The spindle lock of a dividing head is worked by a handle, and this part joins the handle to the lock's screw. The M12 screw ends in a shoulder, the datum, with a hexagon 9.92 mm across flats and 8.5 mm long beyond it. The handle leaves square to the screw, with a stud 10.03 mm in diameter and 20 mm long and a shoulder 12 mm across; its 25 mm ball knob sits 50 mm beyond that shoulder.

The knob must pass a fixed-size ring whose surface lies 3 mm below the datum. The part itself turns partly inside a round seat 31 mm across. A hand gives 150 N at the knob. The handle's locked position must be adjustable as the lock wears, and 600 sets are built a year.

The hand's torque is 150 N × 60 mm = 9 N m, and the handle must be movable to another angle when the lock wears. A hexagon socket, 10 mm across flats and 9 mm deep, does both: it goes on in six positions, 60 degrees apart. An M5 set screw against one flat keeps it on.

The hub is turned from C45, 26 mm across, which leaves 2.5 mm all round in the 31 mm seat, and 30 mm long. The handle's hole is 16.5 mm above the datum. The knob then passes 7 mm clear of the ring, and the hole stays 1 mm above the end of the socket's relief.

The 10 mm hole runs right through for the pressed stud. A flat spot face, 14 mm wide and 10 mm from the axis, gives the handle's shoulder a square seat and puts the knob's centre at 60 mm.

CAD program (CadQuery, mm):

```python
"""Brake hub. It goes on the screw's hexagon in six ways, so that the handle locks where it has room."""

from math import cos, radians
import cadquery as cq

BRAKE_HUB_D = 26
BRAKE_HUB_L = 30
HEX = 10
HEX_L = 9
HEX_HOLE = 10.2
HEX_HOLE_L = 10.5
HANDLE_AT = 16.5
HANDLE_SEAT = 10
HANDLE_FACE_D = 14
HANDLE_STUD_D = 10

hub = (
    cq.Workplane("XY")
    .circle(BRAKE_HUB_D / 2)
    .extrude(BRAKE_HUB_L)
    .faces("<Z").edges().chamfer(0.5)
    .faces(">Z").edges().chamfer(1.5)
)

hub = hub.cut(cq.Workplane("XY").circle(HEX_HOLE / 2).extrude(HEX_HOLE_L))
hub = hub.cut(cq.Workplane("XY").polygon(6, HEX / cos(radians(30))).extrude(HEX_L))

handle_seat = cq.Workplane("YZ", origin=(HANDLE_SEAT, 0, HANDLE_AT))
hub = hub.cut(handle_seat.circle(HANDLE_FACE_D / 2).extrude(BRAKE_HUB_D))
hub = hub.cut(handle_seat.circle(HANDLE_STUD_D / 2).extrude(-BRAKE_HUB_D))

hub = hub.cut(
    cq.Workplane("XZ", origin=(0, -BRAKE_HUB_D / 2, HEX_L / 2))
    .circle(5 / 2)
    .extrude(-BRAKE_HUB_D / 2)
)

result = hub
```
